Background: the rear end of a closed servomotor needs a part that carries the rear bearing and the resolver. All depths are measured forward, into the motor, from the housing's rear face.

- Housing: 181 mm bore, to be sealed; M8 threads 54.5 mm to the right and 87 mm up, seen from the rear, repeated every 90 degrees.
- Bearing 30 x 72 x 19 mm, from 37 to 56 mm deep, free to slide, with wave springs in 3 mm behind it. They push with 550 N; the bearing carries 350 N across.
- Winding head: ends 65 mm deep.
- Resolver: 52.4 mm body, front end 27 mm deep, ears 21 mm deep with M4 screws on a 74 mm circle.
- A 14 x 6 mm plug and a 9 mm wide earth lug must pass through; the lug is screwed down here.
- Round cover, 146 mm, seated 7 mm behind the datum, M4 screws on a 134 mm circle.
- Outline within 192 mm square, with key access to screws 76 mm out both ways at the corners.
- Hosed down; 10,000 a year.

The resolver sits behind the bearing, so the part is shaped as a well that sinks into the housing, with the bearing hub under its floor. That uses the space behind the winding and keeps the motor short. So deep a shape with walls near 5 mm suits die casting in A380, with draft on every wall and eight ribs from well to spigot.

Spigot, face and bearing seat are turned in one chucking, so the bearing runs true to the housing. The resolver and cover seats follow in a second. The bearing seat is 72.02 mm and ends in a ledge for the springs.

Two cast windows, 21 x 10 mm, pass the plug and the lug. Small bosses take the M4 threads, one of them for the earth screw. The rim is 14 mm thick, and 9 mm deep counterbores sink the M8 heads. The lobed outline leaves the corners free for a key, and a grooved spigot holds the O-ring.

The model, in CadQuery:

```python
"""Rear shield.

z = 0 is the face against the housing, the brief's datum. z points rearward, out of the motor, so the brief's depths are negative here;
the motor's top is toward +y. A name that ends in _AT is a distance behind the motor's front flange face, which lies at z = -294.
"""

import math
import cadquery as cq

FRAME = 192
BODY_L = 308
LOBE_W, LOBE_R, WAIST_D, WAIST_BLEND = 126, 7, 190, 4
REAR_T = 14
REAR_AT = BODY_L - REAR_T
TIE_ACROSS, TIE_OUT = 54.5, 87  # the four shield screws, set as a pinwheel
LEAD_IN = 0.5
CLEAR = {4: 4.5, 6: 6.6, 8: 9}
TAP_DRILL = {4: 3.3, 6: 5, 8: 6.8}
DRILL_POINT = 140
TIE_SCREW = (8, 20)
STOCK = 0.6  # left on faces that are machined
DRAFT, CORE_DRAFT, CAST_R, ROOT_R = 1.5, 3, 1.5, 0.8
WALL, RIB_T, RIM_T, POCKET_R = 5, 3.5, 2.5, 1.5
SPIGOT_PLAY = 0.02  # off the shields' spigots: a transition fit, which the screws draw home
SEAT_H7 = 0.02
SPIGOT_D, SPIGOT_L, SPIGOT_BORE = 181, 8, 174.5
GROOVE_W = 2
GROOVE_D = 178.7
GROOVE_FROM = 3
REAR_BEARING, REAR_BEARING_AT = (30, 72, 19), 238  # 6306
WAVE_ROOM = 3
REAR_HUB_D, REAR_HUB_AT, SPRING_STOP_D = 81, 236, 46
FLOOR_AT = REAR_BEARING_AT + REAR_BEARING[2] + WAVE_ROOM
WELL_D, WELL_AT = 112, FLOOR_AT + WALL
RESOLVER_D = 52.4
RESOLVER_AT = 267
RESOLVER_SEAT_AT = RESOLVER_AT - 0.5  # the stator bears on its ears alone
RESOLVER_BOSS_D = 59
RESOLVER_FACE_AT = 273
RESOLVER_PCD = 74
SMALL_BOSS_D, SMALL_TAP, SMALL_DRILL = 8.5, 8.5, 10  # for M4
WINDOW, WINDOW_RADIUS, WINDOW_ANGLES = (21, 10), 47.7, (26, 118)  # lined, they pass the earth lug and the resolver's plug
EARTH_RADIUS = 37
EARTH_ANGLE = 62
COVER_D = 146
COVER_AT = 301
COVER_PCD = 134
REAR_CBORE_D, REAR_CBORE_DEPTH = 13.5, 9


def polar(radius, angle):
    return radius * math.cos(math.radians(angle)), radius * math.sin(math.radians(angle))


def lean(depth, angle):
    """How far a drafted or conical face moves over a depth."""
    return depth * math.tan(math.radians(angle))


TIES = [(TIE_ACROSS, TIE_OUT), (-TIE_OUT, TIE_ACROSS), (-TIE_ACROSS, -TIE_OUT), (TIE_OUT, -TIE_ACROSS)]
COVER_HOLES = [polar(COVER_PCD / 2, 45 + 90 * k) for k in range(4)]
RESOLVER_HOLES = [polar(RESOLVER_PCD / 2, 180 * k) for k in range(2)]
EARTH_HOLE = polar(EARTH_RADIUS, EARTH_ANGLE)
WINDOWS = [polar(WINDOW_RADIUS, angle) for angle in WINDOW_ANGLES]


def turned(corners):
    """A section revolved about z. Corners are (radius, z) or (radius, z, fillet)."""
    points = [corner[:2] for corner in corners]
    section = cq.Sketch().polygon([*points, points[0]])
    for radius, z, rounding in (corner for corner in corners if len(corner) == 3):
        section = section.reset().vertices(cq.selectors.NearestToPointSelector((radius, z, 0))).fillet(rounding)
    return cq.Workplane("XZ").placeSketch(section.reset()).revolve(360, (0, 0, 0), (0, 1, 0))


def lobed_cross(inset):
    """Two crossed rectangles with rounded corners, set in from the lobes' sides."""
    width, length = LOBE_W - 2 * inset, FRAME - 2 * inset
    return (
        cq.Sketch()
        .rect(width, length)
        .rect(length, width)
        .clean()
        .vertices(">X or <X or >Y or <Y")
        .fillet(LOBE_R - inset)
        .reset()
    )


def body_outline():
    """Four flat lobes; the reliefs between them let a key reach the mounting bolts."""
    reach = 0.4 * WAIST_D
    return (
        lobed_cross(0)
        .circle(WAIST_D / 2)
        .clean()
        .reset()
        .vertices(cq.selectors.BoxSelector((-reach, -reach, -1), (reach, reach, 1)))
        .fillet(WAIST_BLEND)
        .reset()
    )


def tapped_hole(size, thread, drilled):
    """The room of a blind tapped hole that goes from z = 0 toward -z."""
    core = TAP_DRILL[size] / 2
    return turned([(0, 0), (size / 2, 0), (size / 2, -thread), (core, -thread), (core, -drilled),
                   (0, -drilled - lean(core, 90 - DRILL_POINT / 2))])


def spigot_profile(face, way):
    """A shield's turned spigot with its O-ring groove, from the face at z = face to its tip."""
    r, groove = (SPIGOT_D - SPIGOT_PLAY) / 2, GROOVE_D / 2
    steps = [(r, 0), (r, GROOVE_FROM), (groove, GROOVE_FROM), (groove, GROOVE_FROM + GROOVE_W), (r, GROOVE_FROM + GROOVE_W),
             (r, SPIGOT_L - 0.8), (r - 0.8, SPIGOT_L)]
    return [(radius, face + way * z) for radius, z in steps]


def rounded_pockets(centres):
    """The pockets that a circle of POCKET_R sweeps when its centre roams over this sketch."""
    pockets = cq.Sketch()
    for face in centres:
        if face.Area() > 2:
            pockets = pockets.face(face.outerWire().offset2D(POCKET_R)[0])
    return pockets


def pegs(places, z, radius, height, draft):
    """Round pegs that start at z and widen by the draft over their height, which may be negative."""
    peg = cq.Solid.makeCone(radius, radius + lean(abs(height), draft), abs(height),
                            cq.Vector(0, 0, z), cq.Vector(0, 0, math.copysign(1, height)))
    return cq.Workplane("XY").pushPoints(places).eachpoint(lambda place: peg.moved(place))


def join(casting, feature):
    """Add a feature to the casting and round the edges where the two meet."""
    parts = [cq.Compound.makeCompound(feature.solids().vals()), casting.val()]

    def on_both(edge):
        middle = cq.Vertex.makeVertex(*edge.positionAt(0.5).toTuple())
        return all(part.distance(middle) < 1e-3 for part in parts)

    return casting.union(feature).edges().filter(on_both).fillet(ROOT_R)


def rear(at):
    """The rear shield's z: 0 is its face against the housing."""
    return at - REAR_AT


def rear_shield_casting():
    """The rear shield as it leaves the die, which parts at the face against the housing."""
    face, tip, nose, floor, well = -STOCK, -SPIGOT_L - STOCK, rear(REAR_HUB_AT) - STOCK, rear(FLOOR_AT), rear(WELL_AT)
    seat_z, boss_z = rear(COVER_AT) + STOCK, rear(RESOLVER_FACE_AT) + STOCK
    spigot, hub, recess, wall = SPIGOT_D / 2 + STOCK, REAR_HUB_D / 2, COVER_D / 2 + 1.5, SPIGOT_BORE / 2
    seat, stop, resolver = (d / 2 - STOCK for d in (REAR_BEARING[1], SPRING_STOP_D, RESOLVER_D))
    mouth, plate, rim = WELL_D / 2, REAR_T - WALL + 1, RIM_T + POCKET_R
    foot, under = mouth - lean(seat_z - well, 2), seat_z - WALL
    casting = (
        cq.Workplane("XY", origin=(0, 0, face))
        .placeSketch(body_outline())
        .extrude(REAR_T - face, taper=DRAFT)
        .edges(">Z")
        .fillet(ROOT_R)
        .cut(cq.Workplane("XY", origin=(0, 0, face - 1)).circle(wall + 1).extrude(REAR_T - face + 2))
    )
    # Spigot, back wall, resolver well and bearing hub
    casting = casting.union(turned([
        (spigot + lean(SPIGOT_L, DRAFT), face), (spigot, tip), (wall, tip),
        (wall - lean(plate - tip, DRAFT), plate, CAST_R), (recess + 4.3, plate, CAST_R), (recess + 4, under, CAST_R),
        (mouth + 4, under, CAST_R), (foot + 4, floor, 2 * CAST_R), (hub + lean(floor - nose, DRAFT), floor, CAST_R), (hub, nose),
        (seat, nose), (seat - lean(floor - nose, DRAFT), floor - STOCK), (stop, floor - STOCK), (stop - 0.4, rear(RESOLVER_SEAT_AT) + STOCK),
        (resolver - 0.3, rear(RESOLVER_SEAT_AT) + STOCK), (resolver, boss_z), (RESOLVER_BOSS_D / 2, boss_z), (RESOLVER_BOSS_D / 2 + 0.3, well, 1),
        (foot, well, CAST_R), (mouth, seat_z), (recess, seat_z), (recess + 0.4, REAR_T), (spigot, REAR_T)]))
    # Bosses for the resolver, the earth screw and the cover
    casting = join(casting, pegs([*RESOLVER_HOLES, EARTH_HOLE], boss_z, SMALL_BOSS_D / 2, well - 1 - boss_z, DRAFT))
    boss_end = seat_z - SMALL_DRILL - 3
    casting = join(casting, pegs(COVER_HOLES, boss_end, SMALL_BOSS_D / 2, under + 1 - boss_end, DRAFT))
    # Eight ribs from the well to the spigot
    edge, root = (RIB_T - 0.5) / 2, (RIB_T - 0.5) / 2 + lean(plate + 1 - tip - 3, DRAFT)
    rib = (
        cq.Workplane("YZ", origin=(mouth + 3, 0, 0))
        .polyline([(-edge, tip + 3), (edge, tip + 3), (root, plate + 1), (-root, plate + 1)])
        .close()
        .extrude(wall - mouth - 2)
        .cut(cq.Workplane("XY", origin=(0, 0, seat_z - 1)).circle(recess + 1).extrude(REAR_T))
    )
    ribs = cq.Workplane("XY").newObject([rib.val().rotate((0, 0, 0), (0, 0, 1), 22.5 + 45 * k) for k in range(8)])
    casting = join(casting, ribs)
    # Pockets in the lobes
    lobes = (
        lobed_cross(rim)
        .circle(spigot + 0.3 + POCKET_R, mode="s")
        .push(TIES)
        .circle(REAR_CBORE_D / 2 + rim, mode="s")
        .reset()
    )
    casting = casting.cut(
        cq.Workplane("XY", origin=(0, 0, face))
        .placeSketch(rounded_pockets(lobes))
        .extrude(plate - face, taper=DRAFT)
        .edges(">Z")
        .fillet(ROOT_R)
    )
    # Windows for the leads
    window = cq.Workplane("XY").slot2D(*WINDOW).extrude(well - floor, taper=CORE_DRAFT).rotate((0, 0, 0), (1, 0, 0), 180)
    for (x, y), angle in zip(WINDOWS, WINDOW_ANGLES):
        casting = casting.cut(window.rotate((0, 0, 0), (0, 0, 1), angle + 90).translate((x, y, well)))
    # Cored counterbores
    return casting.cut(pegs(TIES, REAR_T, REAR_CBORE_D / 2 - STOCK / 2, STOCK - REAR_CBORE_DEPTH, -CORE_DRAFT))


tip, nose, floor = -SPIGOT_L, rear(REAR_HUB_AT), rear(FLOOR_AT)
seat, stop, resolver = (REAR_BEARING[1] + SEAT_H7) / 2, SPRING_STOP_D / 2, (RESOLVER_D + SEAT_H7) / 2
seat_z, boss_z = rear(COVER_AT), rear(RESOLVER_FACE_AT)

# Turned: face, spigot and bearing seat in one chucking, resolver and cover seats in a second
shield = rear_shield_casting().cut(turned([
    (FRAME, nose - 2), (FRAME, 0), *spigot_profile(0, -1), (SPIGOT_BORE / 2 - 4, tip), (SPIGOT_BORE / 2 - 4, nose),
    (seat + LEAD_IN, nose), (seat, nose + 1), (seat, floor), (stop, floor), (stop, rear(RESOLVER_SEAT_AT)),
    (resolver, rear(RESOLVER_SEAT_AT)), (resolver, boss_z - LEAD_IN), (resolver + LEAD_IN, boss_z), (WELL_D / 2 - 3, boss_z),
    (WELL_D / 2 - 3, seat_z), (COVER_D / 2 + 1, seat_z), (COVER_D / 2 + 1, REAR_T), (0, REAR_T), (0, nose - 2)]))
shield = (
    shield.copyWorkplane(cq.Workplane("XY", origin=(0, 0, REAR_T)))
    .pushPoints(TIES)
    .cboreHole(CLEAR[TIE_SCREW[0]], REAR_CBORE_D, REAR_CBORE_DEPTH)
)
small_hole = tapped_hole(4, SMALL_TAP, SMALL_DRILL).val()
shield = shield.cut(
    cq.Workplane("XY")
    .pushPoints([*[(x, y, seat_z) for x, y in COVER_HOLES], *[(x, y, boss_z) for x, y in (*RESOLVER_HOLES, EARTH_HOLE)]])
    .eachpoint(lambda place: small_hole.moved(place))
)

result = shield
```
